A walking toy robot rests its toes on small undriven wheels, two on each axle. They run on hard floors, partly hidden in the shoe.

- The steel axle lies 9 mm above the floor and turns in the shoe, so wheel and axle must turn together.
- Measured from the axle's middle, its diameter drops from 3 to 2 mm at 18 mm. The 2 mm end is knurled and goes on to 29 mm.
- The shoe's bearing boss begins at 25.4 mm.
- The sole's window is 20 mm long and runs from 17 to 26 mm.
- Worst load is the whole robot on one toe axle: 6 N a wheel.
- 240,000 wheels a year, pushed on by hand tools.

The axle's height fixes the diameter at 18 mm, and the space between step and boss allows a width of 7 mm with 0.4 mm to spare. The rest is about grip and even walls.

PP suits a press fit on a knurl: it gives without cracking. The bore is 1.92 mm for the 2 mm axle, with a 0.3 mm lead-in at both ends, so the wheel can go on either way round and stops on the axle's step.

Solid, the wheel would sink as it cools. It is cored from both sides to a 1.6 mm web in the middle, with a rim of about the same thickness and a hub wall of 1.8 mm. The rim is 0.06 mm smaller in radius at its edges than at the middle, which is the draft for a two-plate tool that parts there.

CAD program (FreeCAD, mm):

```python
"""Free wheel, about Z, with one face at z = 0; on the axle its inner face lies 18 mm from the axle's middle."""

import FreeCAD as App
import Part
from FreeCAD import Vector

GRIP = 0.08
LEAD_IN = 0.3
WHEEL_W = 7
FREE_WHEEL_D = 18
AXLE_END_D = 2


def profile(corners):
    """A half section (radius, z) to revolve about Z."""
    points = [Vector(r, 0, z) for r, z in corners]
    return Part.Face(Part.makePolygon(points + points[:1]))


def wheel_section(radius):
    """Hub, web and rim of a wheel, cored from both sides."""
    seat, mid = (AXLE_END_D - GRIP) / 2, WHEEL_W / 2
    half = [(seat, LEAD_IN), (seat + LEAD_IN, 0), (2.8, 0), (2.9, mid - 0.8), (radius - 1.7, mid - 0.8), (radius - 1.6, 0), (radius - 0.06, 0)]
    return half + [(radius, mid)] + [(r, WHEEL_W - z) for r, z in half[::-1]]


wheel = profile(wheel_section(FREE_WHEEL_D / 2)).revolve(Vector(0, 0, 0), Vector(0, 0, 1), 360)

result = wheel
Part.show(result)
```
